A satellite sends its images at 8.2 GHz (wavelength 37 mm) from a small wire helix. It needs a piece that gathers the beam upward. Two are made a year.

Heights are from the top of a 2 mm ring plate:
- The plate has a 13 mm hole and must be clamped down onto the mast below it.
- The mast has an M12 thread, 26 mm deep, on the same axis.
- A feed line, 9.5 mm thick, comes up through the mast. It ends in an M6 nose 16 mm long, which must be held and earthed. Its pin rises 3 mm above the nose.
- The helix is 13.5 mm outside and about 27 mm high, on that pin.
- A plastic dome covers it all, 56 mm high inside and 81 mm wide at the top.
- The beam wants an opening of at least 1.5 wavelengths. Launch gives 12 g.

One screwed piece can be cup, clamp and earth at once. Its M12 stem passes the ring plate and enters the mast. The 34 mm base then presses the plate down, and needs no other fastener. Of the 14 mm stem, 12 mm are left for the mast's thread.

The stem is bored and threaded M6 over 16 mm, the length of the feed's nose, so the nose ends level with the cup's floor.

The cup widens from 30 to 62 mm inside, which is 1.7 wavelengths at the mouth. At 42 mm high it stands above the helix, with 14 mm left under the dome. The wall is about 2.6 mm thick and thins to 2 mm at the rim.

It is turned from 6061-T6, left bare so that the threads conduct. The outside and the stem come first, then soft jaws hold it while the cup is bored.

The model, in build123d:

```python
"""Antenna horn. A cup round its winding; its stem is screwed into the mast and clamps the ring plate."""

from build123d import *

HORN_THREAD = (12, 26)
HORN_THROAT, HORN_MOUTH, HORN_H, HORN_WALL = 30, 62, 42, 2
FEED_NOSE = (6, 16)


def turn(points):
    """Revolves an outline of (diameter, z) about z."""
    with BuildSketch(Plane.XZ) as outline:
        Polygon(*[(d / 2, z) for d, z in points], align=None)
    revolve(outline.sketch, Axis.Z)


d, end = HORN_THREAD[0], HORN_WALL - FEED_NOSE[1]
with BuildPart() as horn:
    turn([(FEED_NOSE[0], end), (d - 2, end), (d, end + 1), (d, 0), (HORN_THROAT + 2 * HORN_WALL, 0), (HORN_MOUTH + 2 * HORN_WALL, HORN_H - HORN_WALL),
          (HORN_MOUTH + 2 * HORN_WALL, HORN_H), (HORN_MOUTH, HORN_H), (HORN_THROAT, HORN_WALL), (FEED_NOSE[0], HORN_WALL)])

result = horn.part
```
